A wheel encoder rides on the plate beside an ultrasonic probe, and this arm lets it swing up and down. Measure from the pivot, x to the right, z up.

The pivot is a 4 mm shoulder, 10 mm long; a spring coil needs 3.5 mm of it behind the arm. The encoder's wheel axle belongs at x = −23, z = −7. Level with the pivot, its case ends 8.5 mm to the right of the axle, with a tongue 1.96 thick, 4.4 long and 8 high for an M2 screw 2.3 mm from the case. Below z = −5.5 the case runs up to 3 mm further right, under the arm.

The spring presses on a 2.5 x 14 mm peg at x = −7.9, z = −0.2. The peg's front end stops the upward swing. The downward swing should end at about 24°, against a ledge at z = 7 that spans x = 3 to 6. The wheel is pressed down with about 1 N and may get knocked. Splashed; two a year.

The loads are tiny, so the neighbours' positions shape the arm. It is milled from aluminium 6061-T6, 6 mm thick, which leaves the spring its room on the pivot's shoulder.

The left end stops at x = −14.5, where the encoder's case begins. A slot there, 2 mm wide and 4.5 mm deep, takes the tongue. The M2 screw passes freely through the front of the fork and threads into the rear, so it clamps the tongue between them.

The pivot bore is 4.04 mm, for a free swing with little wobble. The peg's bore is 2.53 mm, which leaves a gap for retaining compound.

The arm is 10 mm high and runs 6 mm past the pivot. The upper corner of that tail, 7.8 mm from the axis, meets the ledge after 23.9° and ends the swing down without an extra part.

The part in CadQuery (millimetres):

```python
"""Encoder arm. Zero on the pivot, in its front face."""

import math
import cadquery as cq

CLEAR = {2: 2.4, 3: 3.4, 4: 4.5, 5: 5.5}
LEAD_IN = 0.3
RUN_PLAY = 0.04
BOND = 0.03
HANGER_FROM = -43
SWING_X = -46
SWING_PIN = 4
SWING_L = 14.5
SWING_TAIL = 6
SWING_H = 10
SWING_T = 6
SWING_SLOT = 2
SWING_SLOT_L = 4.5
COIL_R = 3
COIL_WIRE = 0.7
COIL_TURNS = 3.35
COIL_LEG = 8
PEG_D = 2.5
COIL_ASIDE = HANGER_FROM - SWING_X - COIL_R - COIL_WIRE / 2
COIL_OPEN = 360 * (COIL_TURNS % 1) - 90
PEG_SPOT = (COIL_ASIDE - (COIL_R + (COIL_WIRE + PEG_D) / 2) * math.sin(math.radians(COIL_OPEN)) - (COIL_LEG - 2) * math.cos(math.radians(COIL_OPEN)),
            -(COIL_R + (COIL_WIRE + PEG_D) / 2) * math.cos(math.radians(COIL_OPEN)) + (COIL_LEG - 2) * math.sin(math.radians(COIL_OPEN)))
TONGUE_X = -SWING_L + 2.3

part = (
    cq.Workplane("XZ")
    .polyline([(-SWING_L, -SWING_H / 2), (SWING_TAIL - 3, -SWING_H / 2), (SWING_TAIL, 3 - SWING_H / 2), (SWING_TAIL, SWING_H / 2), (-SWING_L, SWING_H / 2)])
    .close()
    .extrude(-SWING_T)
)
slot = (
    cq.Workplane("XY", origin=(-SWING_L, SWING_T / 2, 0))
    .box(SWING_SLOT_L, SWING_SLOT, 2 * SWING_H, centered=(False, True, True))
)
part = part.cut(slot)

# local x runs along Z and local y along X on the back face
back = cq.Workplane("ZX", origin=(0, SWING_T, 0))
part = (
    part.copyWorkplane(back)
    .pushPoints([(0, 0)])
    .cskHole(SWING_PIN + RUN_PLAY, SWING_PIN + RUN_PLAY + 2 * LEAD_IN, 90)
)
part = (
    part.copyWorkplane(back)
    .pushPoints([(PEG_SPOT[1], PEG_SPOT[0])])
    .hole(PEG_D + BOND)
)
part = (
    part.copyWorkplane(cq.Workplane("XZ"))
    .pushPoints([(TONGUE_X, 0)])
    .cboreHole(2, CLEAR[2], SWING_T / 2)
)

result = part
```
